This is the removable lower half of the clamp that holds a mower wheel's still shaft. The datum is the shaft's axis. The upper half is fixed. Its joint face lies on the axis and is 36 mm long, with four M4 threads 12.5 mm to each side and 11 mm to each end of the middle.

The shaft is 15 mm across, with a flat 6.5 mm below the axis. At two of the four wheels the clamp also joins that shaft to an axle end of the same section, so each gets 18 mm of its length. The motor twists the shaft with 6 N m either way. A kerb knock bends these ends with up to 40 N m about the middle of their grip. Allow 2 kN of tension a screw. Wet grass all season; 400,000 a year.

The cap has to press on the flat, not on the joint. It therefore starts 0.5 mm below the axis, and its 15.1 mm bore ends in a flat floor at 6.5 mm.

Four screws give 8 kN. Where two shafts share the cap, each gets 4 kN. Tipping a shaft off its 7.5 mm wide flat would take 4 kN × 3.7 mm = 15 N m, against 6. The kerb knock, over some 12 mm between pressure centres, is 3.3 kN.

That preload also bends the cap between its screws, by about 42 N m. The back is a half barrel of 14 mm radius, which leaves 7.5 mm over the flat: 126 MPa, against about 160 for A380. With 4.5 mm there it would be 350 MPa. The flanges are 5 mm thick, and the barrel is cut back round the screw heads. Die casting gives bore, flat and screw holes without machining.

CAD program (CadQuery, mm):

```python
"""Clamp cap, drawn upside down: Y is the shaft's axis, and Z points down from it."""

from math import radians, tan
import cadquery as cq

CLEAR = {4.2: 4.6, 4: 4.5, 3.5: 3.9, 3: 3.4, 2.9: 3.3, 2.2: 2.5}
SHAFT_D = 15
SHAFT_FLAT = 6.5
CLAMP_LENGTH = 36
CLAMP_SCREW = (12.5, 11)


def clamp_holes(z0, z1, d, draft):
    """Holes at the clamp screws, d across at z0, that widen by the draft angle toward z1."""
    height = z1 - z0
    hole = cq.Solid.makeCone(d / 2, d / 2 + height * tan(radians(draft)), height)
    return (
        cq.Workplane("XY", origin=(0, 0, z0))
        .rarray(2 * CLAMP_SCREW[0], 2 * CLAMP_SCREW[1], 2, 2)
        .eachpoint(lambda loc: hole.moved(loc), useLocalCoordinates=True)
    )


def clamp_body(gap, flange, r=11):
    """A half barrel with two flanges, above z = gap, along y."""
    base = cq.Workplane("XY", origin=(0, 0, gap))
    barrel = (
        base.rect(2 * (r + 1), CLAMP_LENGTH - 0.02)
        .extrude(r + 1 - gap, taper=1.5)
        .intersect(cq.Workplane("XZ").circle(r).extrude(CLAMP_LENGTH / 2, both=True))
    )
    outline = cq.Sketch().rect(35, CLAMP_LENGTH).vertices().fillet(4)
    return base.placeSketch(outline).extrude(flange - gap, taper=2).union(barrel)


CAP_FLANGE = 5.5


def make_clamp_cap():
    shaft = (
        cq.Workplane("XZ")
        .circle((SHAFT_D + 0.1) / 2)
        .extrude(20, both=True)
        .intersect(cq.Workplane("XY").box(18, 40, SHAFT_FLAT, centered=(True, True, False)))
    )
    return (
        clamp_body(0.5, CAP_FLANGE, 14)  # thick, because it spans from the screws to the shaft's flat
        .cut(shaft)
        .cut(clamp_holes(CAP_FLANGE, 15, 7.6, 3))
        .cut(clamp_holes(0, CAP_FLANGE, CLEAR[4], 1))
    )


result = make_clamp_cap()
```
